Under a pizza oven's hot chamber lies a 20 mm fibre board, and this part closes it off from below and forms the roof of a cooling-air channel. Take x from the centre, y toward the door and z from the worktop. The steel deck's top is at z = 73.8, and the board's underside at 84.2. Five spacers stand on the deck at (±130, −180), (±130, 120) and (0, −30). The chamber's two rear legs, 44 mm wide, press on the part with up to 40 N each at x = ±130, y = −192 to −176, and slide 2.5 mm as they heat up. The jacket's sides are 401 mm apart inside, and its back ends at y = −197.3. The air must leave through slots at z = 92.5 to 97.5 in the front plate, at y = 180 to 188, where the space narrows to 387 mm.

The air has to climb from a low channel to slots that lie higher than the board's underside. So the sheet runs flat under the board and turns up by 30° from y = 150, which leads the air to the slots and keeps it off the board.

The flat part leaves 10 mm above the deck. I can use galvanised steel only 0.4 mm thick, because the chamber's legs stand right over the two rear spacers: their load goes through the sheet into the deck and hardly bends it. The smooth top lets the legs slide.

It is 400.4 mm wide, a loose fit between the jacket's sides, and narrows to 384 mm at the tip, where it enters the front plate. Blanking and one fold make it. It has no holes, since the spacers are spot-welded to its underside, and so no hole lets air up into the insulation.

The part in CadQuery (millimetres):

```python
"""Jacket floor. Shuts the insulation in from below. The fans' air runs between it and the deck, and up its ramp to the front plate's lowest slots."""

import math
import cadquery as cq

HALF_W = 260
BASE_T = 3
BAND_Z = 70
CHASSIS_T = 0.8
CHASSIS_Z = BAND_Z + BASE_T
DECK_Z = CHASSIS_Z + CHASSIS_T
AIR_GAP, JACKET_T, RAMP_Y, RAMP_ANGLE = 10, 0.4, 150, 30
JACKET_FLOOR_Z = DECK_Z + AIR_GAP + JACKET_T
WOOL = 20
LINER_T = 0.5
LINER_HALF = 180
LINER_BACK = -176
FLANGE = 12
PLATE_T = 0.8
PLATE_Y = 180
LAND_Y = 188
PLATE_BACK, LINER_FRONT = PLATE_Y - PLATE_T, LAND_Y - PLATE_T
JACKET_BACK_T = 0.8
JACKET_PLAY = 0.3
JACKET_IN = LINER_T + WOOL
JACKET_X = LINER_HALF + JACKET_IN + JACKET_T
JACKET_Y = LINER_BACK - JACKET_IN - JACKET_BACK_T
JACKET_FRONT = PLATE_BACK - JACKET_PLAY
RIGHT = (1, 0, 0)
BEND_R = 1  # inside radius


def slope(degrees):
    return math.tan(math.radians(degrees))


def ramp(y):
    """The top of the jacket's floor at y, where it rises toward the mouth."""
    return y, JACKET_FLOOR_Z + (y - RAMP_Y) * slope(RAMP_ANGLE)


x, tip = JACKET_X - JACKET_T - JACKET_PLAY, LINER_FRONT - 4
tip_z = ramp(tip)[1]
angle = math.radians(RAMP_ANGLE)
under_z = JACKET_FLOOR_Z - JACKET_T
under_bend = RAMP_Y + JACKET_T * slope(RAMP_ANGLE / 2)

floor = (
    cq.Workplane("YZ")
    .polyline([
        (tip, tip_z),
        (RAMP_Y, JACKET_FLOOR_Z),
        (JACKET_Y, JACKET_FLOOR_Z),
        (JACKET_Y, under_z),
        (under_bend, under_z),
        (tip + JACKET_T * math.sin(angle), tip_z - JACKET_T * math.cos(angle)),
    ])
    .close()
    .extrude(x, both=True)
    .edges("|Z").fillet(3)
    .edges(cq.selectors.NearestToPointSelector((0, RAMP_Y, JACKET_FLOOR_Z))).fillet(BEND_R)
    .edges(cq.selectors.NearestToPointSelector((0, under_bend, under_z))).fillet(BEND_R + JACKET_T)
)

# its narrower tip enters the narrow space in the front plate
shoulder = cq.Plane((0, *ramp(JACKET_FRONT - 1)), RIGHT, (0, -slope(RAMP_ANGLE), 1))
notch_x = (LINER_HALF + FLANGE + HALF_W) / 2
notches = (
    cq.Sketch()
    .push([(-notch_x, FLANGE / 2), (notch_x, FLANGE / 2)])
    .rect(HALF_W - LINER_HALF - FLANGE, FLANGE)
    .reset()
    .vertices()
    .fillet(1)
)
floor = floor.cut(cq.Workplane(shoulder).placeSketch(notches).extrude(1, both=True))

result = floor
```
